Each side of a chiller's front needs an ear that fixes the case to a 19-inch rack and takes the pull of a handle. Rails carry the weight.

Measure from the middle of the front:
- The rack's holes, for M5 or M6, are 232.55 mm out, at heights ±28.6 and ±117.5. The face may be 482.6 wide, in a slot 311.15 high.
- Behind the ear lie the case's 1.21 mm front and, behind that, a lip of the side panel, tapped M4 at 207 out, heights ±87 and ±115.
- The handle's two ends stand on the ear at 207 out, heights ±60. M5 screws reach them from behind.
- Knobs and covers on the front extend to 196 out.

Sliding the filled unit can put 200 N on one handle, straight forward. Indoor use; 3,000 ears a year.

The handle's pull sets the thickness. Its ends pull 100 N each, 27 mm from the nearest screws into the side's lip, so the plate between them bends under 100 × 27 = 2,700 Nmm. The weakest section is at a rack slot, where 33 mm of width remains: 2,700 / (33 × 2.66² / 6) = 69 MPa, safe for mild steel. Taken alone, a sheet of 1.21 mm would see 335 MPa and stay bent.

The ear is therefore a flat plate of 2.66 mm DC01, 43.3 × 310 mm, laser-cut and powder-coated. It starts 198 mm out, clear of the fittings on the front.

All holes lie symmetrically about mid-height, so one shape, turned over, serves both sides.

The rack slots are 10.3 × 6.8 mm. They pass an M6 screw and leave it about 2 mm of sideways play each way for uprights that stand a little off.

The part in CadQuery (millimetres):

```python
"""Rack ear. Drawn about the rack face's middle, so that one ear turned over is the other."""

import cadquery as cq

SIDES = (1, -1)
HEIGHT = 310
T_EAR = 2.66
CLEAR_M4 = 4.5
CLEAR_M5 = 5.5
RACK_WIDTH, RACK_PITCH, RACK_HOLES = 482.6, 465.1, (28.6, 117.5)  # EIA-310, 7U; the slots from the face's middle
EAR_INNER = 198
X_HANDLE = 207
HANDLE_SPAN = 120
EAR_HOLES = (87, 115)

result = (
    cq.Workplane("XY")
    .moveTo((EAR_INNER + RACK_WIDTH / 2) / 2, 0)
    .rect(RACK_WIDTH / 2 - EAR_INNER, HEIGHT)
    .extrude(T_EAR)
    .edges("|Z")
    .fillet(3)
)

result = (
    result.cut(
        cq.Workplane("XY")
        .pushPoints([(RACK_PITCH / 2, s * z) for z in RACK_HOLES for s in SIDES])
        .slot2D(10.3, 6.8)
        .extrude(T_EAR)
    )
    .cut(
        cq.Workplane("XY")
        .pushPoints([(X_HANDLE, s * HANDLE_SPAN / 2) for s in SIDES])
        .circle(CLEAR_M5 / 2)
        .extrude(T_EAR)
    )
    .cut(
        cq.Workplane("XY")
        .pushPoints([(X_HANDLE, s * z) for z in EAR_HOLES for s in SIDES])
        .circle(CLEAR_M4 / 2)
        .extrude(T_EAR)
    )
)
```
